Inside a turning mandrel runs a pull rod that shuts its grip. The force arrives outside the spindle, through a needle bearing, and this ring has to hand it inward.

Datum: the bearing's rear face, 35 × 52 mm, with the grip open. The ring sits on a 34.95 mm spindle and turns with it, at up to 15 rpm, inside a fixed 53 mm bore. A hardened 12 × 50 mm pin passes through the ring, through slots in the spindle and through the pull rod; its centre is 11 mm behind the datum. A fixed bush begins 29.5 mm behind the datum.

The ring is pushed backward with 11.5 kN. It travels up to 6.8 mm and must not reach the bush. It runs in grease. Yearly need: 150.

Length is what the neighbours leave least of: 29.5 mm less 6.8 mm of travel is 22.7 mm. The ring is 22 mm long, with the pin hole in the middle.

Its outside of 52 mm matches the bearing and clears the fixed bore by 0.5 mm all round. The bore is 35 mm, so the wall is 8.5 mm, and the pin stands in 7.5 mm of it. Each end of the pin then presses with 5.75 kN on 12 × 7.5 mm, which is 64 MPa. That is easy for 42CrMo4, even with the load coming and going at every pick.

The hole is reamed 0.02 mm under the pin, so the pin is held by its press fit. At 50 mm long it ends 1 mm inside the ring's surface and cannot scrape the bore. The ring is turned, bored and parted from bar, then ground and reamed across.

The part in FreeCAD (millimetres):

```python
"""Collar."""

import FreeCAD as App
import Part
from FreeCAD import Vector

TIGHT = 0.02
ROLL_D = (40, 35, 25)
COLLAR_D = 52
COLLAR_L = 22
CROSS_PIN = (12, 50)
X = Vector(1, 0, 0)


def make_sleeve(diameter, bore, length, edge=0.5):
    sleeve = Part.makeCylinder(diameter / 2, length).cut(Part.makeCylinder(bore / 2, length))
    rims = [e for e in sleeve.Edges if isinstance(e.Curve, Part.Circle)]
    return sleeve.makeChamfer(edge, rims)


collar = make_sleeve(COLLAR_D, ROLL_D[1], COLLAR_L)
pin_hole = Part.makeCylinder((CROSS_PIN[0] - TIGHT) / 2, 2 * COLLAR_D, Vector(-COLLAR_D, 0, COLLAR_L / 2), X)
collar = collar.cut(pin_hole)

result = collar
Part.show(result)
```
